A needle clamp's thumb screw, 8 mm across, has to lift a sliding rod once a stitch, and this part is what it strikes. The rod is steel, 4 mm thick and upright, with a 1.48 mm reamed hole from front to back, countersunk 0.21 mm deep at the front. Measured from the hole's axis where it crosses the rod's, the screw's top should make contact 10.5 mm in front and 2.75 mm below. A fixed lug lies between: its top is 1.7 mm below the hole's axis at rest, and it reaches 4.2 mm forward. Knocks are put at 30 N upward, perhaps 40 N at the top speed of 1,000 a minute. The screw's height varies by 2 mm either way between machines, and the user must be able to correct for that with pliers. It works dry, near clean cloth, and 100,000 are needed a year.

Pliers must be able to set it and the knocks mustn't, which points to a bent wire of spring-hard stainless 301. It needs no plating, and a wire former makes it in one pass.

The wire is 1.5 mm thick, ordered to ±0.012 mm because it is the shaft of its own press fit: 0.02 mm tight in the reamed hole. A straight, chamfered tail passes through the rod and stands 1.6 mm out behind it.

In front, the wire runs level over the lug with 0.95 mm to spare, then steps down 2 mm at 45° just beyond it, which puts its underside at the contact height. The bends have a 3 mm radius on the centre line, twice the wire's thickness. The level end reaches 13 mm forward, 2.5 mm past the point of contact.

At 30 N the wire sees 30 × 8.7 / 0.331, about 790 MPa, where it enters the rod. That is close to its endurance, and 40 N goes beyond it, so top speed needs a running test.

The part in FreeCAD (millimetres):

```python
"""Arm."""

from math import cos, radians, sin, tan

import FreeCAD as App
import Part
from FreeCAD import Vector

ARM_D = 1.5
ARM_TAIL, ARM_KNEE, ARM_REACH = 3.6, 5, 13
ARM_DROP, ARM_ANGLE, ARM_BEND_R, ARM_CHAMFER = 2, 45, 3, 0.2

run = ARM_DROP / tan(radians(ARM_ANGLE))
# distance from each corner to the ends of its bend
setback = ARM_BEND_R * tan(radians(ARM_ANGLE / 2))
dy = setback * cos(radians(ARM_ANGLE))
dz = setback * sin(radians(ARM_ANGLE))
# from the level end of each bend to its middle
mid_y = ARM_BEND_R * sin(radians(ARM_ANGLE / 2))
mid_z = ARM_BEND_R * (1 - cos(radians(ARM_ANGLE / 2)))

tail = Vector(0, ARM_TAIL, 0)
bend1_start = Vector(0, -ARM_KNEE + setback, 0)
bend1_mid = bend1_start + Vector(0, -mid_y, -mid_z)
bend1_end = Vector(0, -ARM_KNEE - dy, -dz)
bend2_start = Vector(0, -ARM_KNEE - run + dy, -ARM_DROP + dz)
bend2_end = Vector(0, -ARM_KNEE - run - setback, -ARM_DROP)
bend2_mid = bend2_end + Vector(0, mid_y, mid_z)
tip = Vector(0, -ARM_REACH, -ARM_DROP)

path = Part.Wire([
    Part.LineSegment(tail, bend1_start).toShape(),
    Part.Arc(bend1_start, bend1_mid, bend1_end).toShape(),
    Part.LineSegment(bend1_end, bend2_start).toShape(),
    Part.Arc(bend2_start, bend2_mid, bend2_end).toShape(),
    Part.LineSegment(bend2_end, tip).toShape(),
])

profile = Part.Wire([Part.makeCircle(ARM_D / 2, tail, Vector(0, -1, 0))])
arm = path.makePipeShell([profile], True, False)

end_edges = [
    edge
    for face in arm.Faces
    if isinstance(face.Surface, Part.Plane)
    for edge in face.Edges
]
result = arm.makeChamfer(ARM_CHAMFER, end_edges)
Part.show(result)
```
